A jet drone steers in pitch and yaw with two slanted tail panels. This is the fixed, removable left one. Lengths in mm run outward, parallel to the hinge line. On the lines of the rod, the dowel and the plug they start at the root face; those of the control surface, its wire, lugs and servo start where the hinge line crosses that face. "Ahead" means ahead of the hinge line, square to it.

- The root matches a stub of 211 chord and about 22 thick. The hinge lies at 72% of the chord and sweeps back 31°.
- A 10 mm rod, bonded in, reaches 175 out, 30 ahead. A 5 mm dowel reaches 15 out, 100 ahead. A plug 20 × 12 and 14 long sits 66 ahead.
- The control surface spans 36 to 282 and swings ±20° on a 2 mm wire that reaches 294 out. The wire's inner end is bent 15 aft, at 12 out.
- Its servo, 35.5 × 15 × 32.5, has its shaft at 50 out, 58 ahead, and must come out from below.
- Area with the surface: about 0.05 m².
- Air load: 100 N, about 145 from the root.
- 30 a year.

At the root the load makes 100 N × 0.145 m = 14.5 N·m. The bonded rod takes that across the joint, so the panel has to pass it from skin to rod. It is sintered in PA12 with 1.2 mm skins, which makes skin, ribs, hinge lugs and servo bay one piece.

The rod lies in a solid seat 14 mm wide that joins both skins. A 1.4 mm web carries on along the same line to 289 mm. A second web nearer the nose and two ribs steady the thin skin farther out. The leading edge is solid for 3% of the chord, where two skins would nearly meet.

Three lugs, 8 mm wide, carry the wire at 72, 170 and 262 mm, inside a round cove that leaves 0.6 mm to the moving surface. The lug nearest the servo has a seat for a brass bush. A recess in the root holds the wire's bent end under a screw. The servo sits in a bay that opens downwards, with four screw posts for its cover.

The part in CadQuery (millimetres):

```python
"""Left tail panel, drawn as the right one and then mirrored.

The origin lies where the hinge line crosses the root face. In the result, outward along the hinge is -Y, aft is +X and the servo bay opens toward -Z.
"""

import math
import cadquery as cq

GLUE = 0.15
SEAM = 0.3
SMALL_PILOT = 1.7
TAIL = ((112, 1846, 2057, 11, 0), (360, 2036, 2190, 8.2, 0))
TAIL_TIP = (TAIL[1], (385, 2062, 2203, 7.2, 0), (405, 2096, 2213, 5.6, 0), (418, 2138, 2219, 3.8, 0), (425, 2188, 2221, 1.6, 0))
THIN_SKIN = 1.2
EDGE = 0.5
TAIL_NOSE = 0.03
HINGE = 0.72
TAIL_WEB = 0.2
TAIL_RIBS = (270, 360)
TAIL_ROD_X = -30
TAIL_ROD_D = 10
TAIL_ROD_IN = 65
TAIL_ROD_OUT = 175
TAIL_PLUG_X = -66
TAIL_DOWEL_X = -100
PLUG = (20, 14, 12)
SLIDE, WIRE_D, LUG, LUG_R, GAP = 0.25, 2, 8, 3.2, 0.6  # play in printed bores; hinge wire; hinge lugs; gap round a surface
HINGE_BUSH_D = 3
TAIL_WIRE = 294
WIRE_LEG_AT = 12
WIRE_LEG = 15
WIRE_BEND = 5
WIRE_SCREW = (10, 2.2)
RUDDERVATOR = dict(rows=TAIL, ends=(36, 282), lugs=(72, 170, 262), horn=50, ahead=58)
COVER = (-42, 20, -48, 12)
COVER_HOLES = [(x, y) for x in (-38, 16) for y in (-44, 8)]
SERVO_T = 15


def steps(a, b, count):
    return [a + (b - a) * k / count for k in range(count + 1)]


def along(rows, x):
    """The row at x, on curves that pass through the rows and never overshoot them."""
    k = min(max(sum(r[0] <= x for r in rows) - 1, 0), len(rows) - 2)

    def rate(j, i):
        return (rows[j + 1][i] - rows[j][i]) / (rows[j + 1][0] - rows[j][0])

    def slope(j, i):
        p, q = rate(max(j - 1, 0), i), rate(min(j, len(rows) - 2), i)
        return 2 * p * q / (p + q) if p * q > 0 else 0

    h = rows[k + 1][0] - rows[k][0]
    t = (x - rows[k][0]) / h
    return (x, *((1 + 2 * t) * (1 - t) ** 2 * rows[k][i] + t * (1 - t) ** 2 * h * slope(k, i)
                 + t * t * (3 - 2 * t) * rows[k + 1][i] + t * t * (t - 1) * h * slope(k + 1, i) for i in range(1, len(rows[0]))))


def block(x0, x1, y0=-1100, y1=1100, z0=-400, z1=400):
    return cq.Solid.makeBox(x1 - x0, y1 - y0, z1 - z0, cq.Vector(x0, y0, z0))


def rod(a, b, d):
    a, b = cq.Vector(a), cq.Vector(b)
    return cq.Solid.makeCylinder(d / 2, (b - a).Length, a, b - a)


def post(x, y, z0, z1, d):
    return rod((x, y, z0), (x, y, z1), d)


def cut(body, *shapes):
    """Takes the shapes out of the body."""
    return body.newObject([body.val().cut(*shapes).clean()])


def fullness(f):
    """A NACA four-digit section's thickness at the chord fraction f; 1 at its crest."""
    return 2.969 * math.sqrt(f) - 1.26 * f - 3.516 * f ** 2 + 2.843 * f ** 3 - 1.036 * f ** 4


def foil(y, front, back, half, rise=0, wall=0, start=0, to=1.0):
    """A section of wing or tail; with a wall, the room inside it between the chord fractions 'start' and 'to'."""
    spots = [start + (to - start) * t * t for t in steps(0, 1, 8)]
    upper, lower = ([cq.Vector(front + f * (back - front), y, rise + way * (half * fullness(f) + EDGE * f - wall)) for f in spots[1:]]
                    for way in (1, -1))
    points = [*upper[::-1], cq.Vector(front + start * (back - front), y, rise), *lower]
    return cq.Wire.assembleEdges([cq.Edge.makeSpline(points, parameters=list(range(len(points)))),
                                  cq.Edge.makeLine(points[-1], points[0])])


def panel(rows, stations=None, **room):
    rows = [along(rows, y) for y in stations] if stations else rows
    return cq.Workplane(obj=cq.Solid.makeLoft([foil(*row, **room) for row in rows]))


def chord_point(rows, y, f):
    _, front, back, _, _ = along(rows, y)
    return cq.Vector(front + f * (back - front), y, 0)


def sweep_of(rows):
    way = chord_point(rows, rows[1][0], HINGE) - chord_point(rows, rows[0][0], HINGE)
    return math.degrees(math.atan2(way.x, way.y))


def hinge_frame(rows):
    """Y along the hinge from the panel's root, X aft."""
    return cq.Location(chord_point(rows, rows[0][0], HINGE), cq.Vector(0, 0, 1), -sweep_of(rows))


def depth(rows, x, v):
    """Half the panel's thickness at x and v of the hinge frame."""
    px, py, _ = (hinge_frame(rows) * cq.Location(cq.Vector(x, v, 0))).toTuple()[0]
    _, front, back, half, _ = along(rows, py)
    f = (px - front) / (back - front)
    return half * fullness(f) + EDGE * f


def tail_root(x):
    """Where a line x aft of the tail's hinge crosses the panel's root, with Y along the hinge."""
    return hinge_frame(TAIL) * cq.Location(cq.Vector(x, x * math.tan(math.radians(sweep_of(TAIL))), 0))


def cover_frame(control):
    """Under the servo's shaft, on the seat of its cover, in the hinge frame."""
    ahead, horn = control["ahead"], control["horn"]
    seat = min(depth(control["rows"], x - ahead, y + horn) for x in COVER[:2] for y in COVER[2:]) - 0.6
    return cq.Location(cq.Vector(-ahead, horn, -seat))


TAIL_PLUG = tail_root(TAIL_PLUG_X)
TAIL_ROD = tail_root(TAIL_ROD_X)


def plug_room(grow, reach):
    return block(-PLUG[0] / 2 - grow, PLUG[0] / 2 + grow, -reach, reach, -PLUG[2] / 2 - grow, PLUG[2] / 2 + grow).moved(TAIL_PLUG)


def tail_fittings():
    """Sleeves and bores that cross the tail panel's root, in its plane."""
    seat = block(-TAIL_ROD_D / 2 - 2, TAIL_ROD_D / 2 + 2, -TAIL_ROD_IN - 3, TAIL_ROD_OUT + 3, -20, 20).moved(TAIL_ROD)
    bore = rod((0, -TAIL_ROD_IN - 0.5, 0), (0, TAIL_ROD_OUT + 0.5, 0), TAIL_ROD_D + SLIDE).moved(TAIL_ROD)

    def dowel(d, more):
        return rod((0, -15 - more, 0), (0, 15 + more, 0), d).moved(tail_root(TAIL_DOWEL_X))

    return [seat, dowel(9, 3), plug_room(1.5, PLUG[1] - 2)], [bore, dowel(5 + SLIDE, 0.3), plug_room(GLUE, PLUG[1] + 1)]


def bush_seat(control):
    """Through the lug by the horn."""
    v, length = min(control["lugs"], key=lambda lug: abs(lug - control["horn"])), LUG + 1
    return rod((0, v - length / 2, 0), (0, v + length / 2, 0), HINGE_BUSH_D + GLUE)


def wire_recess():
    """In a panel's root, for the hinge wire's bent end and the screw that clamps it."""
    r, floor, (x, z) = WIRE_D / 2 + 0.2, WIRE_LEG_AT + WIRE_D / 2, WIRE_SCREW
    return [block(-r, WIRE_LEG + 0.5, -5, floor, -r, r), block(-r, WIRE_BEND, 0, WIRE_LEG_AT + WIRE_BEND, -r, r),
            rod((x, -5, z), (x, floor, z), 4.8), rod((x, 0, z), (x, floor + 9, z), SMALL_PILOT)]


def fitted_panel(rows, tip, ribs, control, wall, nose, wire, sleeves, bores, cable_ways):
    """A hollow tail panel with ribs, a servo bay, and the cove and lugs for its surface."""
    frame, root = hinge_frame(rows), rows[0][0]
    place = frame * cover_frame(control)
    servo = block(COVER[0] + 3, COVER[1] - 3, COVER[2] + 4, COVER[3] - 4, -10, SERVO_T + 0.5).moved(place)

    room = panel(rows, (root - 1, rows[1][0] - 1), wall=wall, start=nose, to=HINGE - 0.06).union(
        panel(tip, steps(tip[0][0] - 1, tip[2][0], 3), wall=wall, start=nose, to=HINGE - 0.06))
    way = cq.Vector(0, 4, 0)
    for y in (root, *ribs):
        holes = [(chord_point(rows, y, f), size * along(rows, y)[3]) for f, size in cable_ways]
        inboard, outboard = (2.5, 2.5) if y == root else (1.2, 0.5)
        rib = block(0, 2400, y - inboard, y + outboard).cut(*(rod(p - way, p + way, max(d, 4)) for p, d in holes), servo)
        room = cut(room, rib)
    room = cut(room, *sleeves)
    room = cut(room, block(COVER[0] - 2, COVER[1] + 2, COVER[2] - 2, COVER[3] + 2, -10, 2).moved(place),
               *(post(x, y, 0, 50, 6).moved(place) for x, y in COVER_HOLES))

    v0, v1 = control["ends"][0] - GAP, control["ends"][1] + GAP
    r0, r1 = depth(rows, 0, v0), depth(rows, 0, v1)
    cove = cq.Workplane(obj=cq.Solid.makeCone(r0 + GAP, r1 + GAP, v1 - v0, cq.Vector(0, v0, 0), cq.Vector(0, 1, 0))).union(
        cq.Workplane("XY").polyline([(-0.72 * r0, v0), (160, v0), (160, v1), (-0.72 * r1, v1)]).close().extrude(30, both=True))
    for v in control["lugs"]:
        cove = cut(cove, rod((0, v - LUG / 2, 0), (0, v + LUG / 2, 0), 2 * LUG_R), block(-20, 0, v - LUG / 2, v + LUG / 2, -2.6, 2.6))

    piece = panel(rows).union(panel(tip))
    piece = cut(piece, room.val(), cove.val().moved(frame), rod((0, -5, 0), (0, wire + 0.3, 0), WIRE_D + 0.2).moved(frame), *bores)
    piece = cut(piece, *(recess.moved(frame) for recess in wire_recess()), bush_seat(control).moved(frame))
    return cut(piece, block(COVER[0] - SEAM, COVER[1] + SEAM, COVER[2] - SEAM, COVER[3] + SEAM, -10, 0).moved(place),
               block(COVER[0] + 4.5, COVER[1] - 4.5, COVER[2] + 7.5, COVER[3] - 7.5, -1, 3).moved(place),
               *(post(x, y, -1, 6, SMALL_PILOT).moved(place) for x, y in COVER_HOLES))


def web(rows, f, y0, y1):
    """Joins the two skins along the chord fraction f, so that they don't buckle."""
    a, b = chord_point(rows, y0, f), chord_point(rows, y1, f)
    return block(0, (b - a).Length, -0.7, 0.7, -30, 30).moved(cq.Location(cq.Plane(a, b - a, cq.Vector(0, 0, 1))))


def make_right_tail_panel():
    """Built along its hinge."""
    sleeves, bores = tail_fittings()
    sleeves += [block(-0.7, 0.7, 0, 289, -20, 20).moved(TAIL_ROD), web(TAIL, TAIL_WEB, 232, TAIL_RIBS[-1] - 0.4)]
    part = fitted_panel(TAIL, TAIL_TIP, TAIL_RIBS, RUDDERVATOR, THIN_SKIN, TAIL_NOSE, TAIL_WIRE, sleeves, bores, [(0.1, 0.5), (0.3, 0.8), (0.625, 0.4)])
    return part.translate(chord_point(TAIL, TAIL[0][0], HINGE) * -1).rotate((0, 0, 0), (0, 0, 1), sweep_of(TAIL))


result = make_right_tail_panel().mirror("XZ")
```
